In the ratchet head of a torque wrench, this part locks a gear in one direction and lets it run free in the other. Heights count from the floor of its pocket, distances from its pivot axis.

- Pocket: 26.8 mm round, 19.5 high. An 8 mm hole runs up through the roof to 24.2, sealed by a 5.5 × 1.5 rubber ring.
- Gear: parallel axis 29.5 mm away; 32 involute teeth, base circle 37.6, tips 46.5, roots 43.1, teeth 1.0 thick at the tip.
- Opposite the gear, a sprung 8 mm ball presses with 8.7 N. Its centre rests 13.2 from the pivot at height 9.2, and can retreat 4.3. It must hold the part 30° to either side.
- A hand lever sits at 24.5. Its key is 7.9 round with flats 5.6 apart and 2.5 deep; an M3 screw holds it.
- Load: 810 N·m at the gear, none of it through the lever.
- Greased; 3,000 a year.

The gear's 810 N·m acts on a base radius of 18.8 mm, so the flanks carry 43.1 kN. I put two teeth at each end to share it. The outer one is 1.2 mm wide at its tip, and the V between them has a 1 mm radius, because that root is loaded on every pull.

The body is a 26.7 mm disc, 19.3 high. Its round back bears on the pocket's wall, so the load needs no pivot pin and stays out of the stem.

Two convex ramps of 7.5 mm radius meet in a ridge 13.0 mm from the pivot. On either side of the ridge, the ball turns the pawl that way. A 22 mm cutter mills both.

The 7.8 mm stem has a groove for the ring, flats 5.5 apart and an M3 thread. Stem and body are one piece of 42CrMo4, turned, milled, hardened and ground.

The part in OpenSCAD (millimetres):

```openscad
// Pawl. The origin lies on the pivot axis, 11 mm above the pocket's floor, so the brief's heights are z + 11. The gear lies toward -X.

$fn = 96;
ARC_STEPS = 32;
EPS = 0.01;

HEAD_BOTTOM = -16;
PAWL_X = 29.5;
THROW = 30;
PAWL_BORE = 26.8;
STEM_BORE = 8;
ROOF = 8.5;
COVER_T = 5;
FLOOR = HEAD_BOTTOM + COVER_T;
RUN = 0.1;
PLAY = 0.2;
TEETH = 32;
MODULE = 1.25;
PRESSURE_ANGLE = 20;
SHIFT = 2.5;
GEAR_D = 46.5;
PITCH = 360 / TEETH;
BASE_R = MODULE * TEETH / 2 * cos(PRESSURE_ANGLE);

// the pawl's teeth
TOOTH_TIP = 22;
TOUCH_R = 22.3;
TIP_LAND = 1.2;
VEE = 60;
VEE_R = 1;
TOOTH_BACK = 4.2;
PAWL_FRONT = -4.7;
PAWL_FILLET = 4.2;

// degrees that gear and pawl turn on at the start of a drive stroke, until the teeth are seated
TAKE_UP = 1.5;
PAWL_SEAT = 5;

// two arcs, each a radius off the pivot, meet in the detent ridge
RAMP_R = 7.5;
RAMP_ARCS = [20, 72];
RAMP_CUTTER = 22;
RAMP_Z = -6.2;
RAMP_H = 9;

STEM_D = STEM_BORE - PLAY;
STEM_FLATS = 5.5;
STEM_TOP = 16;
GROOVE_D = 5.3;
GROOVE_Z = 9.8;
GROOVE_W = 2;
LEVER_Z = 13.5;
GAP = 0.15;


function radial(r, angle) = r * [cos(angle), sin(angle)];

// A point turned about Z.
function rotated(p, angle) =
    let (c = cos(angle), s = sin(angle))
    [p.x * c - p.y * s, p.x * s + p.y * c];

function unit(v) = v / norm(v);

function arc(center, r, from, to) =
    [for (i = [0:ARC_STEPS]) center + radial(r, from + (to - from) * i / ARC_STEPS)];

// The arc that rounds corner b of the path a, b, c.
function fillet(a, b, c, r) =
    let (
        u = unit(a - b),
        v = unit(c - b),
        half = acos(u * v) / 2,
        inward = unit(u + v),
        middle = atan2(-inward.y, -inward.x),
        sweep = sign(cross(b - a, c - b)) * (90 - half)
    )
    arc(b + inward * r / sin(half), r, middle - sweep, middle + sweep);

function involute(a) = tan(a) - a * PI / 180;

// Half the angle that an involute tooth of the gear spans at radius r.
function tooth_half(r) =
    PITCH / 4 + (2 * SHIFT * tan(PRESSURE_ANGLE) / TEETH
        + involute(PRESSURE_ANGLE) - involute(acos(BASE_R / r))) * 180 / PI;

// Points of the gear's frame in the pawl's own.
function own(points) = [for (p = points) rotated(p - [PAWL_X, 0], -THROW - PAWL_SEAT)];

// One end of the pawl: the outline of its two teeth, and the V between them. On the drive stroke the inner tooth fills a gap of the gear,
// and seats the pawl just where the flat flanks of both teeth bear, along lines that pass to either side of the pivot.
function pawl_teeth() =
    let (
        lean = acos(BASE_R / TOUCH_R),
        touch = 1.5 * PITCH - TAKE_UP - tooth_half(TOUCH_R),
        pivot = [PAWL_X, 0],
        flank = radial(1, touch + lean),
        back = radial(1, touch + lean - VEE),
        stop = radial(1, touch + lean - VEE - PITCH),
        toe = radial(TOUCH_R, touch) - flank * ((TOUCH_R - TOOTH_TIP) / cos(lean)),
        // Until the gear drives, the inner tooth's back lies on the corner of a gear's tooth, and is the pawl's stop.
        corner = pivot + rotated(radial(GEAR_D / 2, PITCH / 2 + tooth_half(GEAR_D / 2)) - pivot, PAWL_SEAT),
        heel = corner - stop * (corner * stop - sqrt(pow(TOOTH_TIP, 2) - pow(cross(corner, stop), 2))),
        next_toe = rotated(toe, PITCH),
        land = next_toe + unit(heel - next_toe) * TIP_LAND,
        apex = toe + flank * (cross(land - toe, back) / cross(flank, back))
    )
    [
        own([heel + stop * TOOTH_BACK, heel, next_toe, rotated(toe + flank * 8, PITCH)]),
        own([apex - flank * 4, apex, apex - back * 4])
    ];

// A disc with a hollow front, and a V between the teeth at either end.
module pawl_body() {
    height = ROOF - PLAY - FLOOR;
    ends = pawl_teeth();
    teeth = ends[0];
    vee = ends[1];
    front = [PAWL_FRONT, 0];

    side = concat(
        fillet(front, teeth[0], teeth[1], PAWL_FILLET),
        [teeth[1], teeth[2], teeth[3], [-20, teeth[3].y]]
    );
    hollow = concat(
        [for (i = [len(side) - 1:-1:0]) [side[i].x, -side[i].y]],
        [front],
        side
    );
    notch = concat([vee[0]], fillet(vee[0], vee[1], vee[2], VEE_R), [vee[2]]);

    translate([0, 0, FLOOR])
        linear_extrude(height)
            difference() {
                circle(d = PAWL_BORE - RUN);
                polygon(hollow);
                polygon(notch);
                mirror([0, 1]) polygon(notch);
            }
}

// One slope of the detent, from beyond the ridge to beyond the ball's seat: 34 degrees steep at the seat, 23 at the ridge.
module ramp() {
    center = radial(RAMP_R, -THROW);
    first = RAMP_ARCS[0];
    last = RAMP_ARCS[1];
    cutter_r = RAMP_CUTTER / 2;
    inner = RAMP_R;
    path = RAMP_R + cutter_r;
    outer = RAMP_R + RAMP_CUTTER;

    translate([0, 0, RAMP_Z])
        linear_extrude(RAMP_H)
            polygon(concat(
                arc(center, inner, first, last),
                arc(center + radial(path, last), cutter_r, last + 180, last),
                arc(center, outer, last, first),
                arc(center + radial(path, first), cutter_r, first, first - 180)
            ));
}

module stem() {
    r = STEM_D / 2;
    groove = GROOVE_D / 2;
    rotate_extrude()
        polygon([
            [0, 0], [r, 0], [r, GROOVE_Z], [groove, GROOVE_Z],
            [groove, GROOVE_Z + GROOVE_W], [r, GROOVE_Z + GROOVE_W],
            [r, STEM_TOP], [0, STEM_TOP]
        ]);
}

module flats() {
    for (side = [1, -1])
        translate([0, side * (STEM_FLATS / 2 + 2), LEVER_Z - GAP + 5 / 2])
            cube([10, 4, 5], center = true);
}

// M3
module screw_hole() {
    rotate_extrude()
        polygon([
            [0, STEM_TOP + EPS], [1.5, STEM_TOP + EPS], [1.5, STEM_TOP - 8],
            [1.25, STEM_TOP - 8], [1.25, STEM_TOP - 9.5], [0, STEM_TOP - 10.25]
        ]);
}

difference() {
    union() {
        pawl_body();
        stem();
    }
    flats();
    ramp();
    mirror([0, 1, 0]) ramp();
    screw_hole();
}
```
